- A floating suction head rolls on a 30 mm roller at each side. Driven at a square 12.7 mm threshold, the roller alone would butt against it. This part meets the edge first, on the right side, and lifts the head.
- Datum: roller axis, 15 mm above the floor.
- Head frame: a 3 mm aluminium side plate just outside the roller. Its lower edge is 7 below the axis, and slopes up from 5 ahead to 6 above the axis at 41 ahead.
- Fixing: M3 threads in the plate, 13 ahead and 0.5 above, and 12 behind at axis height.
- The roller's own screw has a 9.5 mm head on the plate's outside, and must stay reachable.
- A drop sensor sits on the plate's outside, from 6 to 34 ahead. Its body begins 6 above the axis, and it looks down at the floor from 4.5 outside the plate; this part must stay clear of both.
- The bumper's cover, further ahead, ends 20 mm above the floor, so only lower edges reach this part.
- The drives can push with 200 N at most.
- Rubs on tile and metal edges. 200 a year.

The thin edge of the plate would dig in, so a sole lies under it and bears on it directly. The screws then only hold the part on. The ramp wedges: if the head could not rise, a push of 200 N would press on the sole with up to 200 / sin 23 = 510 N. The threshold touches it along one line, and through some 3 mm of sole this spreads over about 6 x 2.7 mm of the plate's edge. That makes about 31 MPa, against the 45 or so that sintered PA12 bears, and the floating head rises well before.

PA12 slides well and does not scratch tiles. Sintering makes the hooked section without a tool, and 200 a year do not pay for one.

The ramp begins 44 mm ahead of the axis, 19.5 mm above the floor, and falls at 23 degrees to a sole 2 mm clear of the floor. The threshold meets the ramp, and the roller takes over with only about 6 mm left to climb. On a level floor the roller alone carries.

A 3 mm cheek lies on the plate's outside, with countersunk holes so that no screw head sticks out. A slot 11 mm wide, open at the top, leaves the roller's screw free.

The part in build123d (millimetres):

```python
"""Right runner. A ramp of 23 degrees. Its sole bears on the lower edge of the head frame's side plate, and its cheek is screwed to the plate's outside.

The origin lies on the floor in the robot's middle; x runs to the rear, y to the right and z up. The roller's axis is at x = -297, z = 15."""

from build123d import *

Y = Vector(0, 1, 0)
Z = Vector(0, 0, 1)
CUT = Mode.SUBTRACT
UPRIGHT = (Align.CENTER, Align.CENTER, Align.MIN)
CLEAR = {3: 3.4, 4: 4.5, 5: 5.5, 6: 6.6, 10: 11}  # clearance holes by thread
ROLLER_D = 30
HEAD_Z = 20
HEAD_FRAME_HALF = 215
HEAD_FRAME_X = (-340, -160)
HEAD_FRAME_LOW = 8
HEAD_FRAME_T = 3
HEAD_TOE_Z = 21
HEAD_FRAME_IN = HEAD_FRAME_HALF - HEAD_FRAME_T
HEAD_ROLLER_X = -297  # the roller's axis
RUNNER_X, RUNNER_Z, RUNNER_T, RUNNER_SCREWS = (-341, -279), 2, 3, [(-310, 15.5), (-285, 15)]  # x, z
SUNK_D = 6.8  # countersink for ISO 10642 M3


def at(point, way=Z, across=None):
    """A place whose z runs along way."""
    return Plane(point, x_dir=across, z_dir=way).location


def about(centre, size):
    return centre - size / 2, centre + size / 2


def outline(points, plane=Plane.XY):
    """A closed sketch through (u, v) or (u, v, corner radius)."""
    with BuildSketch(plane) as sketch:
        with BuildLine():
            Polyline([p[:2] for p in points], close=True)
        make_face()
        for u, v, r in (p for p in points if len(p) == 3 and p[2]):
            fillet(sketch.vertices().sort_by_distance((u, v, 0))[0], r)
    return sketch.sketch


def rectangle(us, vs, r=0, plane=Plane.XY):
    return outline([(us[0], vs[0], r), (us[1], vs[0], r), (us[1], vs[1], r), (us[0], vs[1], r)], plane)


def side_view(y):
    """The sketch plane (x, z) at y."""
    return Plane.XZ.offset(-y)


def rods(points, way, d, length, mode=Mode.ADD):
    with Locations(*[at(p, way) for p in points]):
        Cylinder(d / 2, length, align=UPRIGHT, mode=mode)


def holes(points, way, d, depth):
    rods(points, way, d, depth, CUT)


HEAD_TOE = [(HEAD_FRAME_X[0] + 2, HEAD_TOE_Z), (HEAD_ROLLER_X - 5, HEAD_FRAME_LOW)]  # x, z

(nose, tail), top, face = RUNNER_X, HEAD_TOE_Z - 0.3, HEAD_FRAME_HALF + RUNNER_T
side = [(nose, top), (nose, HEAD_Z - 0.5), (HEAD_ROLLER_X - 2, RUNNER_Z, 10), (HEAD_ROLLER_X + 6, RUNNER_Z, 10),
    (tail, HEAD_FRAME_LOW - 1.5), (tail, top, 3)]
mouths = [(x, face, z) for x, z in RUNNER_SCREWS]
with BuildPart() as runner:
    extrude(outline(side, side_view(HEAD_FRAME_IN + 0.3)), amount=face - HEAD_FRAME_IN - 0.3, dir=Y)
    extrude(outline([HEAD_TOE[0], (*HEAD_TOE[1], 10), (tail, HEAD_FRAME_LOW), (tail, HEAD_TOE_Z)], side_view(HEAD_FRAME_IN)),
        amount=HEAD_FRAME_T, dir=Y, mode=CUT)
    extrude(rectangle(about(HEAD_ROLLER_X, 11), (ROLLER_D / 2 - 5.5, ROLLER_D), 5, side_view(HEAD_FRAME_HALF)), amount=RUNNER_T, dir=Y,
        mode=CUT)  # clears the roller's screw
    holes(mouths, -Y, CLEAR[3], RUNNER_T)
    with Locations(*[at(p, -Y) for p in mouths]):
        Cone(SUNK_D / 2, 0, SUNK_D / 2, align=UPRIGHT, mode=CUT)

result = runner.part
```
